- Guides the one rod that keeps a camera lift straight. Datum: top end of the mast tube; heights up positive.
- Mast tube: 45 mm outside, bored 40.5 mm to 161 mm deep. A hole 40 mm below the top takes a 3.5 mm tapping screw.
- Rod: ground stainless, 20 mm. Its lower end moves from -390 to -140.
- A thin 25 mm tube must hang below the bush round the rod, to keep cables off it.
- A roof grommet leaves 6.5 mm above the tube's end.
- Load: 200 N sideways, 400 mm above the datum, at full lift.
- No greasing; damp; the sunlit mast may reach 70 °C.
- 50 a year.

At full lift the rod's end is still 140 mm inside the tube, so a long bush pays. It goes 160 mm deep, and with its rim it holds 145 mm of rod even then. The 200 N push becomes a pair of forces, the upper one about 750 N, which spreads easily on acetal. Acetal also runs dry and does not rust.

The bore is 20.25 mm. Shut inside steel, the plastic can only grow inward, by an estimated 0.18 mm at 70 °C, so the rod should stay free. Turning and reaming in one chucking keeps bore and outside true to each other.

The bush hangs by a rim 5 mm high and 45 mm wide, and the screw in its 2.7 mm pilot keeps it from lifting. The lowest 15 mm are bored to 24.9, and the cable tube is pressed in there.

The part in OpenSCAD (millimetres):

```openscad
// Guide bush.

$fn = 96;

MAST_D = 45;
LOWER_Z = 1488;
UPPER_Z = 1775;
LIFT_GAP = 35;
ROOF_H = UPPER_Z - LIFT_GAP - LOWER_Z;
ROD_D = 20;
BUSH_L = 160;
BUSH_RIM = 5;
BUSH_PLAY = 0.25;
BUSH_PILOT = 2.7;
MAST_TOP = LOWER_Z + ROOF_H - 10;
BUSH_SEAT = 40.5;
SHIELD_D = 25;
SHIELD_SEAT = 15;
BUSH_SCREW_Z = MAST_TOP - 40;
CHAMFER = 1;
eps = 0.01;

// Round piece about z through (diameter, z) corners.
module turned(steps) {
    rotate_extrude()
        polygon([for (s = steps) [s[0] / 2, s[1]]]);
}

// Hangs in the mast tube by its rim, which stands on z = 0; the rod bears on the land, and the bore is wider below it.
module mast_bush(length, land, foot_bore) {
    seat = BUSH_SEAT - 0.1;
    bore = ROD_D + BUSH_PLAY;
    step = BUSH_RIM - land;
    c = CHAMFER;

    difference() {
        turned([
            [bore, step],
            [foot_bore, step],
            [foot_bore, -length + c],
            [foot_bore + 2 * c, -length],
            [seat - 2 * c, -length],
            [seat, -length + c],
            [seat, 0],
            [MAST_D, 0],
            [MAST_D, BUSH_RIM - c],
            [MAST_D - 2 * c, BUSH_RIM],
            [bore + 2 * c, BUSH_RIM],
            [bore, BUSH_RIM - c]
        ]);
        translate([0, seat / 2 + eps, BUSH_SCREW_Z - MAST_TOP])
            rotate([90, 0, 0])
                cylinder(d = BUSH_PILOT, h = 7.5 + eps);
    }
}

mast_bush(BUSH_L, BUSH_RIM + BUSH_L - SHIELD_SEAT, SHIELD_D - 0.1);
```
